- Cross bar about which the trailing arm of a floor scrubber's squeegee moves up and down.
- Datum: the bar's middle.
- An upright fin, 6 mm thick, holds it there; the fin's hole is cut to suit the bar. A flat stop plate, 84 mm wide, is joined to its top.
- The arm has two cheeks with inner faces 51.5 mm either side of the middle. Each cheek has a bush with a flange 18 mm across and 1 mm thick on its inner face. The flange needs 0.5 mm of play to the bar's end.
- Pivots: 10 mm shoulder screws, whose M8 thread is 13 mm long, one in each end.
- Load: a knock of 147 N m about an upright axis, passed from the cheeks to the fin.
- Wet, with detergent. 600 a year.

Cheeks at ±51.5 mm, less flange and play, put the bar's ends at ±50 mm. So it is 100 mm long, and the faced ends also set the arm's side play.

I take 24 mm round S235. After a 0.8 mm chamfer the end face is still 22.4 mm across, so it backs the whole 18 mm flange. It also leaves 8 mm of wall round the M8 thread.

The knock reaches the cheeks as a couple, about 147 / 0.109 = 1.35 kN at each end. Over 51.5 mm to the fin's face that is 69 N m, or 51 MPa in a 24 mm bar. The stop plate on top lowers this further, and I don't count on it.

Each end is faced, chamfered and tapped 16 mm deep, so the screw seats on its shoulder before the thread runs out. S235 welds well to fin and plate, and the bar is coated together with them.

The part in CadQuery (millimetres):

```python
"""Hinge bar."""

import math
import cadquery as cq


def tan(a):
    return math.tan(math.radians(a))


PIVOT_THREAD = 8
HINGE_BAR = (24, 50)


def tap_drill(d):
    return {5: 4.2, 6: 5, 8: 6.8, 10: 8.5}[d]


def tapped(d, depth):
    """Blind thread, with the drilled hole and its point under it."""
    r, floor = tap_drill(d) / 2, depth + d / 2
    return (
        cq.Workplane("XZ")
        .polyline([(0, 1), (0, -floor - r / tan(59)), (r, -floor), (r, -depth), (d / 2, -depth), (d / 2, 1)])
        .close()
        .revolve(360, (0, 0), (0, 1))
    )


d, half = HINGE_BAR
hole = tapped(PIVOT_THREAD, 16).translate((0, 0, half))
bar = (
    cq.Workplane("XY")
    .circle(d / 2)
    .extrude(half, both=True)
    .faces("<Z or >Z")
    .edges()
    .chamfer(0.8)
    .cut(hole)
    .cut(hole.mirror("XY"))
)

result = bar
```
